This piece joins the bearing socket of a swivelling column to a patient board, and passes on 455 N m of tilt from any side and 700 N of uplift; ten are needed a year. Measured from the column's axis, the socket above is 92 mm across with eight M6 threads at 40 mm radius, the first at 82.5°, and from its lower face a turning spigot end with a 62 mm tab washer hangs down 11.5 mm, while a sensor lead comes down at 40 mm radius and 60° and must get to the middle. Below lie a flat board with a groove for this lead, 12 mm wide and 6 mm deep, that runs in to the middle, and with an O-ring of 110 mm bore and 3 mm cord, and four steel sleeves, 18 mm outside and 11 mm inside, on a 120 mm square.

A flat steel plate does this, cut by laser and then drilled and countersunk. Its 12 mm thickness is set by the spigot end, which hangs 11.5 mm into it and so clears the board by 0.5 mm. The 64 mm bore leaves 1 mm round the turning washer.

Strength follows easily. With the tilt over one corner, a single bolt takes 455,000 / 170 + 700 / 2 = 3.0 kN, 39 mm outside the socket's edge. There the corner is 134 mm wide: 3,000 × 39 / (134 × 12² / 6) = 36 MPa.

The socket's screws go in from below with countersunk heads, so the underside stays flat and closed where the O-ring bears. The plate is 160 mm square, which covers the sleeves. An 8 mm wide notch runs from the bore out to the lead, wide enough to thread it through with its sensor on. From the notch the lead drops into the board's groove and so passes under the turning spigot, where the 0.5 mm gap alone would not let it through.

The model, in OpenSCAD:

```openscad
// Foot plate.

$fn = 96;

PLATE = 160;
PLATE_T = 12;
PLATE_R = 14;
PLATE_BORE = 64;
PLATE_BOLTS = 120;
SOCKET_SCREW_R = 40;
LEAD_ANGLE = 60;
LEAD_HOLE = 6.5;
M6_CLEARANCE = 6.6;
M10_CLEARANCE = 11;
M6_SUNK_HEAD = 13.44;
eps = 1;

module drilled(d, depth) {
    translate([0, 0, -eps])
        cylinder(d = d, h = depth + 2 * eps);
}

// Clearance and countersink for an ISO 10642 screw.
module sunk(d, head, depth) {
    drilled(d, depth);
    translate([0, 0, -eps])
        cylinder(r1 = head / 2 + eps, r2 = 0, h = head / 2 + eps);
}

// A slot with round ends between two centres.
module oblong(start, end, width) {
    hull()
        for (p = [start, end])
            translate(p)
                circle(d = width);
}

module rounded(size, r) {
    offset(r = r)
        square([size[0] - 2 * r, size[1] - 2 * r], center = true);
}

LEAD_DROP = SOCKET_SCREW_R * [cos(LEAD_ANGLE), sin(LEAD_ANGLE)];

difference() {
    linear_extrude(PLATE_T)
        difference() {
            rounded([PLATE, PLATE], PLATE_R);
            circle(d = PLATE_BORE);
            oblong([0, 0], LEAD_DROP, LEAD_HOLE + 1.5);
        }

    for (x = [-1, 1], y = [-1, 1])
        translate([x * PLATE_BOLTS / 2, y * PLATE_BOLTS / 2, 0])
            drilled(M10_CLEARANCE, PLATE_T);

    for (k = [0:7])
        rotate([0, 0, LEAD_ANGLE + 45 * (k + 0.5)])
            translate([SOCKET_SCREW_R, 0, 0])
                sunk(M6_CLEARANCE, M6_SUNK_HEAD, PLATE_T);
}
```
